The prop that holds a stair-climbing truck's tracks open swings on two pivots, each standing on the inner side of an upright that is a flat oval tube of 6061-T6 aluminium with a 2.5 mm wall, 28 mm wide across the truck and 38 mm deep. Design the piece that carries one pivot: its face lies 18.2 mm in from the upright's flat, a sleeve with a 14 mm flange is clamped on that face by an M6 screw that reaches 12.7 mm beyond it, and the prop's plate, 25.4 mm wide, runs centred 4.4 mm off the face. A pivot carries up to 800 N square to its axis when one side takes the whole thrust, outdoors, and 3,000 pieces are needed a year.

A short round post does this job, turned from 25.4 mm 6061-T6 bar, tapped M6 along its axis and welded to the upright. The diameter matches the prop's plate and leaves a broad land round the 14 mm flange.

The upright's surface is flat for only 10 mm and then curves away, by 2.3 mm at the post's edge. A square end would leave that gap for the weld to fill. The post is therefore 20.7 mm long, 2.5 mm more than the distance to the flat, and its end is coped to the oval, so it meets the upright all round.

The load is small for this section: 800 N × 22.6 mm = 18 N m, or 11 MPa in a solid 25.4 mm round. The thread takes the screw's full 12.7 mm, about twice its diameter. The sleeve's end has a 0.5 mm chamfer outside.

The model, in FreeCAD:

```python
"""Prop boss.

z = 0 is the face that takes the sleeve; z runs towards the upright and x along the upright's depth.
UPRIGHT_X and PROP_X are measured from the truck's middle.
"""

import FreeCAD as App
import Part
from FreeCAD import Vector

LEAD = 0.5  # lead-in chamfers
UPRIGHT_X = 182.5
UPRIGHT_W = 28
UPRIGHT_D = 38
INSIDE_X = UPRIGHT_X - UPRIGHT_W / 2
SLEEVE_L = 7.3
PROP_W = 25.4
PROP_X = 143.5
BOSS_X, BOSS_COPE = PROP_X - 0.5 + SLEEVE_L, 2.5


def slot(length, width, z, depth):
    """Solid slot along x, centred on (0, 0, z) and running depth each way along y."""
    r = width / 2
    h = length / 2 - r
    a = Vector(-h, -depth, z - r)
    b = Vector(h, -depth, z - r)
    c = Vector(h, -depth, z + r)
    d = Vector(-h, -depth, z + r)
    wire = Part.Wire([
        Part.LineSegment(a, b).toShape(),
        Part.Arc(b, Vector(h + r, -depth, z), c).toShape(),
        Part.LineSegment(c, d).toShape(),
        Part.Arc(d, Vector(-h - r, -depth, z), a).toShape(),
    ])
    return Part.Face(wire).extrude(Vector(0, 2 * depth, 0))


BOSS_L = INSIDE_X - BOSS_X + BOSS_COPE

boss = Part.makeCylinder(PROP_W / 2, BOSS_L)
boss = boss.makeChamfer(LEAD, [e for e in boss.Edges if isinstance(e.Curve, Part.Circle)])
boss = boss.cut(Part.makeCylinder(6 / 2, BOSS_L))
boss = boss.rotated(Vector(0, 0, 0), Vector(0, 0, 1), 90)  # seam to +y, clear of the chamfer left by the cope
boss = boss.cut(slot(UPRIGHT_D, UPRIGHT_W, UPRIGHT_X - BOSS_X, PROP_W))  # coped to the upright

result = boss
Part.show(result)
```
